- Keeps the parts on a servo's circuit board from shorting to the aluminium case beneath them.
- Lies on a flat floor 7.7 mm wide. One end is a half round about x = 0. From x = 7.65 on, a wire channel 4.4 mm wide, with 1.05 mm corners, is sunk in the middle of the floor; on both sides of it the floor runs on to x = 8.85, and the board's full width covers it as far as x = 8.55.
- The board's underside is 1.2 mm above the floor; its parts hang down and need 1.1 mm.
- At most 7 V; dry; no load in use.
- 10,000 pieces a year.

At 7 V any sound film insulates, so thickness is set by the 0.1 mm left under the parts and by handling. Self-adhesive PET film 0.1 mm thick in all, say 0.075 mm of film and 0.025 mm of adhesive, just fits that and is stiff enough to lay flat by hand. It is cut with a steel-rule die and held by adhesive.

The outline follows the floor: a half round at one end, straight sides and, at the other end, a strip on each side of the channel. At 7 mm wide it leaves 0.35 mm a side, so it drops in without riding up the walls. In the middle it stops at x = 7.65, exactly where the channel begins, because a flap over that edge could catch the wires. Overall it is 12.05 mm long.

A film that stopped there across its full width would leave the floor bare on both sides of the channel, where the board runs on 0.9 mm further with only 0.1 mm of air under its parts. So the film runs on to x = 8.55 along both sides of the channel, in strips 1.3 mm wide with 0.5 mm outer corners, and fills the floor round the channel's corners with 1.05 mm inner corners where the strips begin.

CAD program (OpenSCAD, mm):

```openscad
// Insulator. The origin is the middle of the servo's case: the round end's centre, x = 0 in the brief, is at x = -6.75 here.

$fn = 96;

LENGTH = 22;
WIDTH = 8.5;
END_X = (LENGTH - WIDTH) / 2;  // centres of the round ends of the servo's case, 22 x 8.5
CORNER_R = 1.05;  // the same as the case's inside corners, which are milled with a 2 mm cutter
OUTPUT_X = -END_X;
FILM_T = 0.1;
FILM_W = 7;
FILM_R = 0.5;  // outer corners of the strips beside the channel
CHANNEL_X = 0.9;  // where the lead turns up to the board
CHANNEL_W = 4.4;
BOARD_END_X = 1.8;  // the board's full width ends here, and so do the strips

// Round about centre_x, square at end_x, which lies to its right.
module d_shape(width, end_x, corner_r, centre_x = OUTPUT_X) {
    hull() {
        translate([centre_x, 0])
            circle(d = width);
        for (side = [-1, 1])
            translate([end_x - corner_r, side * (width / 2 - corner_r)])
                circle(r = corner_r);
    }
}

module rounded_rectangle(length, width, corner_r) {
    offset(r = corner_r)
        square([length - 2 * corner_r, width - 2 * corner_r], center = true);
}

// between the board's parts and the case
linear_extrude(height = FILM_T)
    difference() {
        d_shape(FILM_W, BOARD_END_X, FILM_R);
        // the channel stays open; its far end lies well beyond the film
        translate([CHANNEL_X + LENGTH / 2, 0])
            rounded_rectangle(LENGTH, CHANNEL_W, CORNER_R);
    }
```
